Sixteen cells in a home battery are joined in series by short conductors from pole to pole. Design that conductor.

- Datum: midpoint between two poles, level with their tops; y along the stack, x across.
- Poles: flat, 16 mm in diameter, at y = ±36.6.
- 160 A continuously.
- Ageing cells swell: the poles move some 0.2 mm apart, and must not be strained.
- A plastic carrier guides the conductor between edges 40.8 mm apart. Two ribs, 1.5 mm thick and 20 mm long in x, stand at y = ±3 and rise 4 mm above the poles.
- An M4 sensing stud is needed 12 mm toward the stack's middle line and 20 mm along y from the midpoint. The poles form two rows, one on each side of that line; the stud lies toward +y in the row at +x, and toward -y in the other.
- A camera must find each pole's centre from above.
- A cover lies 11.4 mm above the poles.
- 140,000 a year.

Annealed 1050 aluminium conducts well for its price and can be laser welded to the poles. A strip of 40 x 2 mm carries 160 / 80 = 2.0 A/mm², or 160 / 72 = 2.2 A/mm² beside the stud's hole. At 140,000 a year it is stamped in a progressive die.

A flat strip would pull on its welds as the cells swell. A hump 5 mm high in the middle, with 45° flanks, bends instead. It also goes over the carrier's two ribs, which place the link along the stack to within 0.8 mm, and its top stays 4.4 mm below the cover.

The hump must be free to sink some 0.4 mm as it stretches. At 4 mm its underside would touch the ribs, which could then hold the link off the poles at the weld. At 5 mm, with a crown of 8 mm, it clears them by 0.7 mm.

Half-hard strip yields only at about 100 MPa, so even this hump would pull with up to 2 x 4000 Nmm / 5 mm = 1.6 kN. Annealed strip yields at about 30 MPa, and the pull falls to 2 x 1200 Nmm / 5 mm = 0.5 kN. The die hardens the bends, but the flats beside them stay soft and yield first.

The link is 101.2 mm long and ends 6 mm past each pole's edge, so the weld has metal all round. A 4 mm hole over each pole's centre shows the camera where to weld.

The stud is pressed into a third 4 mm hole, off centre. Annealed strip grips it less than half-hard strip would, so its nut gets the stud maker's torque for soft aluminium. Turned half round, the link also suits the other row.

CAD program (FreeCAD, mm):

```python
"""Cell link, of annealed strip. The hump gives as the cells swell; the holes over the poles let the welder's camera find them."""

import math

import FreeCAD as App
import Part
from FreeCAD import Vector

CELL_T = 71.7
PAD_GAP = 1.5
CELL_PITCH = CELL_T + PAD_GAP
LINK_W, LINK_T, LINK_END, LINK_HUMP, LINK_CROWN = 40, 2, 14, 5, 8  # the hump has room to sink over the carrier's ribs, 4 high
SENSE_STUD = (-12, 20)  # from the middle of the link

end, low, high = CELL_PITCH / 2 + LINK_END, LINK_T / 2, LINK_T / 2 + LINK_HUMP
crown, foot = LINK_CROWN / 2, LINK_CROWN / 2 + LINK_HUMP

# The section of a bent strip about its middle line, with sharp bends
half = LINK_T / 2
slope = math.atan2(LINK_HUMP, foot - crown)
miter = half * math.tan(slope / 2)
outline = [
    (-end, low - half),
    (-foot + miter, low - half),
    (-crown + miter, high - half),
    (crown - miter, high - half),
    (foot - miter, low - half),
    (end, low - half),
    (end, low + half),
    (foot + miter, low + half),
    (crown + miter, high + half),
    (-crown - miter, high + half),
    (-foot - miter, low + half),
    (-end, low + half),
]
points = [Vector(-LINK_W / 2, y, z) for y, z in outline]
section = Part.Face(Part.makePolygon(points + points[:1]))
link = section.extrude(Vector(LINK_W, 0, 0))

# The inside radius of the bends is one thickness, the outside radius two
for inside, radius in ((True, LINK_T), (False, 2 * LINK_T)):
    bends = [
        e for e in link.Edges
        if abs(e.CenterOfMass.x) < 0.01
        and abs(e.CenterOfMass.y) < end - 1
        and (low < e.CenterOfMass.z < high) == inside
    ]
    link = link.makeFillet(radius, bends)

corners = [
    e for e in link.Edges
    if abs(e.CenterOfMass.x) > LINK_W / 2 - 0.01 and abs(e.CenterOfMass.y) > end - 0.01
]
link = link.makeFillet(3, corners)

for x, y in ((0, -CELL_PITCH / 2), (0, CELL_PITCH / 2), SENSE_STUD):
    link = link.cut(Part.makeCylinder(2, LINK_T + 2, Vector(x, y, -1)))

result = link
Part.show(result)
```
